A small amplifier board, 22 × 34.6 × 1.6 mm, rides on a tightening spindle in oil mist and needs a housing with a flat screwed lid and a 1 mm rubber gasket. The housing hangs on a bracket face; the datum is the centre of a 6.9 mm wire passage in that face. Two M2.5 screws come through the bracket at the same height, 7.5 mm ahead and 8.5 mm behind. The board lies flat, its middle 16.5 mm out from the face and 5.8 mm behind the datum, with M2 screws at two opposite corners, the front outer one and the rear one next to the bracket, 15 × 27.6 mm apart. An M10 × 1 cable gland leaves to the rear. The machine plate is 27 mm ahead, and there is 41 mm of room outward. Yearly need: 400.

At 400 a year and with threads from three directions, the box is milled from 6061 and black anodised. It measures 31 × 54 mm and 20 mm high without its lid.

The pocket is 23 × 42 mm and sits 1 mm off centre. The outer wall is then 3 mm and the bracket-side wall 5 mm, which gives the M2.5 screws nearly two diameters of thread. The end walls are 6 mm thick, enough for six turns of the gland's thread.

The board rests on a ledge 6.5 mm above the underside; a well 20 mm long goes down to a 2 mm floor. Around the pocket runs a rebate 1.6 mm wide and 0.8 mm deep. The lid bears on metal and squeezes the 1 mm gasket by a fifth, however hard its four M2 corner screws are tightened.

The model, in CadQuery:

```python
"""Preamp box. Built standing on its floor, with Y along the spindle to the rear and the bracket on the +X side.

The origin is the middle of the underside. The brief's datum, the centre of the wire passage in the bracket face, lies at (15.5, -9, 11).
A station (..._AT) is a distance behind the machine plate.
"""

import math
import cadquery as cq


class Tapped:
    def __init__(self, spots, size, depth):
        self.spots = spots
        self.size = size
        self.depth = depth


def four(x, y):
    return [(x, y), (-x, y), (-x, -y), (x, -y)]


PITCH = {2: 0.4, 2.5: 0.45, 3: 0.5, 4: 0.7, 5: 0.8, 10: 1}  # ISO metric; M10 is fine
DRILL_POINT = 140
NECK_AT = 27
BOX_W, BOX_L, BOX_H, BOX_R, BOX_AT = 31, 54, 22, 1.5, 9
BOX_SCREWS_AT = (19.5, 35.5)
WIRE_WAY_D = 6.9
LID_T = 2
GASKET_W = 1.6
REBATE = 0.8
TUB_H = BOX_H - LID_T
BOX_MID = BOX_AT + BOX_L / 2
POCKET_X, POCKET_W, POCKET_L, POCKET_R, LEDGE_H = -1, 23, 42, 3.5, 6.5
WELL_Y, WELL_L, BOX_FLOOR = -3, 20, 2
LID_TAPS = Tapped(four(BOX_W / 2 - 3, BOX_L / 2 - 3.5), 2, 4.7)
BOX_SIDE_TAPS = Tapped([(at - BOX_MID, BOX_H / 2) for at in BOX_SCREWS_AT], 2.5, (BOX_W - POCKET_W) / 2 - POCKET_X + 1)
GLAND_X = -6
GLAND_TAP = Tapped([(GLAND_X, BOX_H / 2)], 10, (BOX_L - POCKET_L) / 2 + 1.5)
BOARD_Y = -3.2
BOARD_SPOTS = [(-7.5, -13.8), (7.5, 13.8)]
BOARD_TAPS = Tapped([(x + POCKET_X, y + BOARD_Y) for x, y in BOARD_SPOTS], 2, 4.1)


def point_length(d):
    return d / 2 / math.tan(math.radians(DRILL_POINT / 2))


def core_depth(holes):
    """How deep the tap drill's full diameter goes."""
    return holes.depth + 2 * PITCH[holes.size]


def rounded_block(width, length, height, radius):
    return cq.Workplane("XY").box(width, length, height, centered=(True, True, False)).edges("|Z").fillet(radius)


def blind_taps(holes, z):
    """Cutters for blind tapped holes that go down from height z."""
    core_d = holes.size - PITCH[holes.size]
    core = core_depth(holes)
    cutter = (
        cq.Workplane("XZ")
        .polyline([
            (0, 0),
            (holes.size / 2, 0),
            (holes.size / 2, -holes.depth),
            (core_d / 2, -holes.depth),
            (core_d / 2, -core),
            (0, -core - point_length(core_d)),
        ])
        .close()
        .revolve(360, (0, 0), (0, 1))
        .val()
    )
    return (
        cq.Workplane("XY", origin=(0, 0, z))
        .pushPoints(holes.spots)
        .eachpoint(lambda loc: cutter.moved(loc), True)
    )


pocket = rounded_block(POCKET_W, POCKET_L, TUB_H, POCKET_R).translate((POCKET_X, 0, LEDGE_H))
well = rounded_block(POCKET_W, WELL_L, TUB_H, POCKET_R).translate((POCKET_X, WELL_Y, BOX_FLOOR))
gasket_seat = rounded_block(
    POCKET_W + 2 * GASKET_W, POCKET_L + 2 * GASKET_W, REBATE, POCKET_R + GASKET_W
).translate((POCKET_X, 0, TUB_H - REBATE))

side_taps = (
    cq.Workplane("YZ", origin=(BOX_W / 2, 0, 0))
    .pushPoints(BOX_SIDE_TAPS.spots)
    .circle(BOX_SIDE_TAPS.size / 2)
    .extrude(-BOX_SIDE_TAPS.depth)
)
wire_way = (
    cq.Workplane("YZ", origin=(BOX_W / 2, 0, 0))
    .center(NECK_AT - BOX_MID, BOX_H / 2)
    .circle(WIRE_WAY_D / 2)
    .extrude(-BOX_SIDE_TAPS.depth)
)
gland = (
    cq.Workplane("XZ", origin=(0, BOX_L / 2, 0))
    .pushPoints(GLAND_TAP.spots)
    .circle(GLAND_TAP.size / 2)
    .extrude(GLAND_TAP.depth)
)

result = (
    rounded_block(BOX_W, BOX_L, TUB_H, BOX_R)
    .cut(pocket)
    .cut(well)
    .cut(gasket_seat)
    .cut(blind_taps(LID_TAPS, TUB_H))
    .cut(blind_taps(BOARD_TAPS, LEDGE_H))
    .cut(side_taps)
    .cut(wire_way)
    .cut(gland)
)
```
